We want a separate face plate that groups a temperature controller with its push button on an instrument panel. It lies flat on the panel's front. Make 12 a year.

Coordinates from the plate's centre, x right, y up. At (0, 18) the panel has a 45 x 45 opening for the controller. The controller's body is 44.8 square, its bezel 48 square, and sprung barbs at left and right make it 46.2 wide. They must catch behind the panel, not behind your plate. At (−3, −29) is a 12.2 mm hole for an M12 button, whose nut tightens from behind the panel. The controller's barbs allow 1.7 mm for your plate with its coat.

Other plates begin at x = −59 and x = 61; the panel ends at y = ±66. Operators touch it daily.

The controller's barbs settle the details. They have to slip through this plate and spring out behind the panel, so the opening is 46.4 wide but only 45 high. The 48 mm bezel still covers it by 0.8 mm on each side.

The sheet is 1.5 mm thick; with 0.08 mm of powder on its front it stays within the 1.7 mm that the barbs allow. The plate needs no screws of its own: the button's nut clamps it to the panel through the 12.2 mm hole, and the controller's body keeps it from turning.

It carries no load, so 5052 sheet does, laser-cut. The outline of 94 x 107 leaves a border round both units and a gap of at least 12 mm to the next plates. The corners have a 3 mm radius. Tumbling takes the burr off every edge before powder coating, since fingers pass over them. The back and the edges of both openings are masked: powder there, 0.06 to 0.08 mm thick, would take up to 0.16 mm of the 0.2 mm play that the controller and the button have.

The part in FreeCAD (millimetres):

```python
"""Controller plate."""

import FreeCAD as App
import Part
from FreeCAD import Vector

SHEET = 1.5
MODULE_W, MODULE_H = 94, 107
CONTROLLER_AT, CONTROLLER_KEY, CONTROLLER_CUT = (0, 18), (-3, -29), 45


def slab(width, height, zs, r=0, at=(0, 0)):
    """A box between limits; r rounds the edges along z."""
    corner = Vector(at[0] - width / 2, at[1] - height / 2, zs[0])
    box = Part.makeBox(width, height, zs[1] - zs[0], corner)
    if r:
        upright = [e for e in box.Edges if e.BoundBox.ZLength > (zs[1] - zs[0]) / 2]
        box = box.makeFillet(r, upright)
    return box


def disc(d, zs, at=(0, 0)):
    return Part.makeCylinder(d / 2, zs[1] - zs[0], Vector(at[0], at[1], zs[0]))


barbs = 1.4
zs = (-SHEET, 0)

piece = slab(MODULE_W, MODULE_H, zs, r=3)
piece = piece.cut(slab(CONTROLLER_CUT + barbs, CONTROLLER_CUT, zs, at=CONTROLLER_AT))
piece = piece.cut(disc(12.2, zs, CONTROLLER_KEY))

result = piece
Part.show(result)
```
